Ten sealed batteries, each 151 x 65 x 94 mm (up to 1 over size), 101 with push-on connectors fitted and 2.5 kg, slide in and out of a rackmount case as one pack, and this open box carries them; 4,000 a year. From the middle of its lower rear edge (x across, y forward, z up, mm), guides allow x ±100.6, a wall, open for the plug and the rear handle, stops it at y 0, a retainer stands at y 527 up to z 100.8, and a lid closes it at z 104 with screws at y 7.5, x 0 and ±50, and y 532.5, x 0 and ±88. The lid's lead-ins, bent inward at its rear corners, take the room beyond x ±97.4 from y 2 to 17, down to z 84. A plug nose 18 x 46 leaves the rear at x -76.5, z 44, with screws 32 above and below; a fuse and an earth lead need M5 studs in the side at x -100, at y 56, z 20.3 and 83.8, and y 34, z 11. Folding handles at both ends have rivets at x ±25, z 37 and 83, and each lifts 145 N on a 49 lever.

Three rows of three batteries lengthwise and one crosswise behind them need 453 + 65. With 6 for sponge pads the tray is 526 long; with 3 of play across it is 200 wide. That play takes batteries 1 over size, but lengthwise four of those leave the pads only 2, and the 8 thick sponge that suits a gap of 6 won't squeeze that far. So I ask the pads' designer to have them cut to suit the batteries delivered, a third thicker than the gap they leave: 2.7 for a gap of 2. I punch and bend it from 1.0 mm galvanised steel, which slides and earths without paint.

The front lip turns outward, out of the batteries' way; only the last row has to be pressed back against the pads, with about 335 N. The rear lip turns inward, because the tray lands flat against its stop; the crosswise battery slips under it. Past x 58 that lip is cut back from 12 to 5, away from the last live terminal. Collars in the lips take the lid screws.

A lanced tab, standing 9.5 above the floor, keeps the crosswise battery out of the fuse's corner. Its face stands at x -55.25, so a battery 152 long that is fitted against it ends at x 96.8 and, pressed back to y 3, passes the lid's lead-in at 97.4. With the tab 2 further from the fuse, that battery would reach 98.8 and be in the lead-in's way. Where it is, it still clears the fuse by 3. The rivets are countersunk from inside, next to the batteries, and the plug screws from outside, where the tray meets its stop.

A raised handle puts 7.1 Nm into its end wall. I estimate 75 MPa if the wall's full width shares it, so this needs a load test.

The part in FreeCAD (millimetres):

```python
"""Tray."""

import math

import FreeCAD as App
import Part
from FreeCAD import Vector

PACK_T = 1
M3 = 3
COLLAR_H = 1.1
SINK_D, SINK_HOLE = 6, 4.6
RIVET_HOLE, RIVET_HEAD = 3.3, 5.8
STUD_D = 5
BLOCK_W = 65
BLOCK_L = 151
BLOCK_ROOM = 102.5
ROW_PLAY = 3
FILM_T = 0.5
END_GAP = 6
TRAY_W, BLOCK_PITCH = 3 * BLOCK_W + ROW_PLAY + 2 * PACK_T, BLOCK_W + ROW_PLAY / 4
TRAY_L = 3 * BLOCK_L + BLOCK_W + END_GAP + 2 * PACK_T
TRAY_H = PACK_T + BLOCK_ROOM + FILM_T
TRAY_LIP = 12
LID_DROP = 20
LIP_STEP_X, LIP_STUB = 58, 5  # the rear lip is cut back over the crosswise block's plus terminal
LID_L = TRAY_L + TRAY_LIP - PACK_T
LID_SCREWS = [(k * pitch, y) for y, pitch in ((7.5, 50), (LID_L - 4.5, 88)) for k in (-1, 0, 1)]  # the rear ones keep clear of the plus blade
LEAD_IN = 3
SKIRT_Y = 17
CROSS_AT = (BLOCK_PITCH + (BLOCK_W - BLOCK_L) / 2, PACK_T + END_GAP + BLOCK_W / 2)
BLOCK_STOP_X, BLOCK_STOP = CROSS_AT[0] - BLOCK_L / 2 - 3, (20, 10)  # a block 1 over size, fitted against it, clears the lid's lead-in
FUSE_AT = (56, 52)
FUSE_PITCH = 63.5
FUSE_STUDS, BOND_AT = [(FUSE_AT[0], FUSE_AT[1] + end * FUSE_PITCH / 2) for end in (-1, 1)], (34, 11)  # (y, z) in the side wall
PLUG_X = -76.5
PLUG_Z = 44
NOSE = (18, 46, 24)
DRAWER_SCREWS_Z = (-32, 32)
HANDLE_Z = 72
HANDLE_RIVETS = [(side * 25, z) for side in (-1, 1) for z in (-35, 11)]


def block(xs, ys, zs):
    """A box between two values on each axis."""
    low, high = (Vector(*corner) for corner in zip(xs, ys, zs))
    size = high - low
    return Part.makeBox(size.x, size.y, size.z, low)


def about(middle, size):
    return middle - size / 2, middle + size / 2


def trough(width, zs, radius):
    """A block as long as the side walls, its two long lower edges rounded."""
    body = block(about(0, width), (2 * PACK_T, TRAY_L - 2 * PACK_T), zs)
    edges = [e for e in body.Edges if e.Length > TRAY_W and abs(e.CenterOfMass.z - zs[0]) < 1e-3]
    return body.makeFillet(radius, edges)


def countersunk(at, way, hole, head, angle):
    """A countersunk hole through the sheet, from its head on."""
    tip = head / 2 - PACK_T * math.tan(math.radians(angle / 2))
    sink = Part.makeCone(head / 2, tip, PACK_T, at, way)
    return sink.fuse(Part.makeCylinder(hole / 2, PACK_T, at, way))


t = PACK_T
side, top = TRAY_W / 2 - t / 2, TRAY_H - t / 2
w, length = BLOCK_STOP

# floor and side walls
sides = trough(TRAY_W, (0, top), 2 * t).cut(trough(TRAY_W - 2 * t, (t, top), t))

# floor, end walls and lips
profile = [
    (TRAY_LIP, TRAY_H), (0, TRAY_H), (0, 0), (TRAY_L, 0), (TRAY_L, TRAY_H - t), (LID_L, TRAY_H - t),
    (LID_L, TRAY_H), (TRAY_L - t, TRAY_H), (TRAY_L - t, t), (t, t), (t, TRAY_H - t), (TRAY_LIP, TRAY_H - t),
]
points = [Vector(2 * t - TRAY_W / 2, y, z) for y, z in profile]
ends = Part.Face(Part.makePolygon(points + points[:1])).extrude(Vector(TRAY_W - 4 * t, 0, 0))
for radius, bends in (
    (2 * t, [(0, TRAY_H), (0, 0), (TRAY_L, 0), (TRAY_L - t, TRAY_H)]),
    (t, [(t, TRAY_H - t), (t, t), (TRAY_L - t, t), (TRAY_L, TRAY_H - t)]),
):
    edges = [e for e in ends.Edges if (round(e.CenterOfMass.y, 3), round(e.CenterOfMass.z, 3)) in bends]
    ends = ends.makeFillet(radius, edges)

tray = sides.fuse(ends)

for way in (-1, 1):  # room for the lid's lead-ins
    tray = tray.cut(block(about(way * side, t), (0, SKIRT_Y), (TRAY_H - LID_DROP - t, TRAY_H)))
    tray = tray.cut(block(about(way * side, 2 * (LEAD_IN + t)), (0, TRAY_LIP), (TRAY_H - 2 * t, TRAY_H)))
tray = tray.cut(block((LIP_STEP_X, side), (LIP_STUB, TRAY_LIP), about(top, t)))

# extruded collars under the lips, tapped M3
screws = [Vector(x, y, TRAY_H - t - COLLAR_H) for x, y in LID_SCREWS]
tray = tray.fuse([Part.makeCylinder((M3 + t) / 2, COLLAR_H, at) for at in screws])
tray = tray.cut([Part.makeCylinder(M3 / 2, COLLAR_H + t, at) for at in screws])

# plug opening and its countersunk screws
tray = tray.cut(block(about(PLUG_X, NOSE[0] + 0.5), (0, t), about(PLUG_Z, NOSE[1] + 0.5)))
for z in DRAWER_SCREWS_Z:
    tray = tray.cut(countersunk(Vector(PLUG_X, 0, PLUG_Z + z), Vector(0, 1, 0), SINK_HOLE, SINK_D, 90))

# fuse studs and bond in the side wall
for y, z in [*FUSE_STUDS, BOND_AT]:
    tray = tray.cut(Part.makeCylinder(STUD_D / 2, t, Vector(-TRAY_W / 2, y, z), Vector(1, 0, 0)))

# handle rivets, countersunk from inside
for x, z in HANDLE_RIVETS:
    for y, way in ((t, -1), (TRAY_L - t, 1)):
        tray = tray.cut(countersunk(Vector(x, y, HANDLE_Z + z), Vector(0, way, 0), RIVET_HOLE, RIVET_HEAD, 120))

tray = tray.cut(block((BLOCK_STOP_X - length, BLOCK_STOP_X), about(CROSS_AT[1], w), (0, t)))
tray = tray.fuse(block(about(BLOCK_STOP_X, t), about(CROSS_AT[1], w), (0, t / 2 + length)))  # a lanced tab stops the crosswise block

result = tray.removeSplitter()
Part.show(result)
```
